The nose of a flooded cargo pod must be joined for good to the pod's straight body, with nothing showing outside.

What it meets:
- the body, an ABS tube of 474 mm bore;
- the nose, an ABS shell whose rim has a 475.2 mm bore that narrows to 474 mm over a 30 mm skirt, and curves inward beyond that;
- a foam disc inside the tube, starting 30 mm from its end.

The two rims meet with a 0.5 mm seam. Going ahead, the water presses the nose onto the tube. Going astern at 3 knots it can pull with about 230 N. Both bores vary a little from piece to piece, and the joint stays in sea water. Make four a year.

An inner ring bonded to both bores keeps the outside smooth. It is ABS like both neighbours, so it takes the same adhesive and grows with them in the sun.

I cut a 3 mm strip and lay it hot over a drum. The ring covers 340 degrees. The gap of about 80 mm lets it be squeezed to enter, after which it must be spread to suit bores that vary. A closed ring would have to fit each one exactly.

The outside diameter is 473.84 mm, just under the tube's bore. Formed to that size, the ring lies 0.16 mm loose in the tube and 1.36 mm loose at the nose's rim, and does not spring against either. So I bond it into the tube first, with a pair of waxed wedges in its gap, together about 82 mm across. They widen the gap by about 0.5 mm, until the ring lies against the tube all round, and stay there until the adhesive has set. Then they come out and the nose goes on. Adhesive fills the wider space at the nose's rim.

The ring is 56 mm wide, about 28 mm on each side of the seam. That stays within the nose's 30 mm skirt and short of the foam. Each side has about 39,000 mm² of bond, so 230 N makes less than 0.01 MPa.

The model, in CadQuery:

```python
"""Pod sleeve."""

import math

import cadquery as cq

POD_R = 245
POD_WALL = 8
POD_SKIRT = 30


def sector(r0, r1, a0, a1):
    def at(r, a):
        return r * math.cos(math.radians(a)), r * math.sin(math.radians(a))

    mid = (a0 + a1) / 2
    return (
        cq.Workplane("YZ")
        .moveTo(*at(r0, a0))
        .threePointArc(at(r0, mid), at(r0, a1))
        .lineTo(*at(r1, a1))
        .threePointArc(at(r1, mid), at(r1, a0))
        .close()
    )


# As formed; wedges in the gap spread it to the tube's bore while the adhesive sets
SLEEVE_R, SLEEVE_T, SLEEVE_W, SLEEVE_ANGLE = POD_R - POD_WALL - 0.08, 3, 2 * POD_SKIRT - 4, 340

sleeve = sector(SLEEVE_R - SLEEVE_T, SLEEVE_R, 0, SLEEVE_ANGLE).extrude(SLEEVE_W)

result = sleeve
```
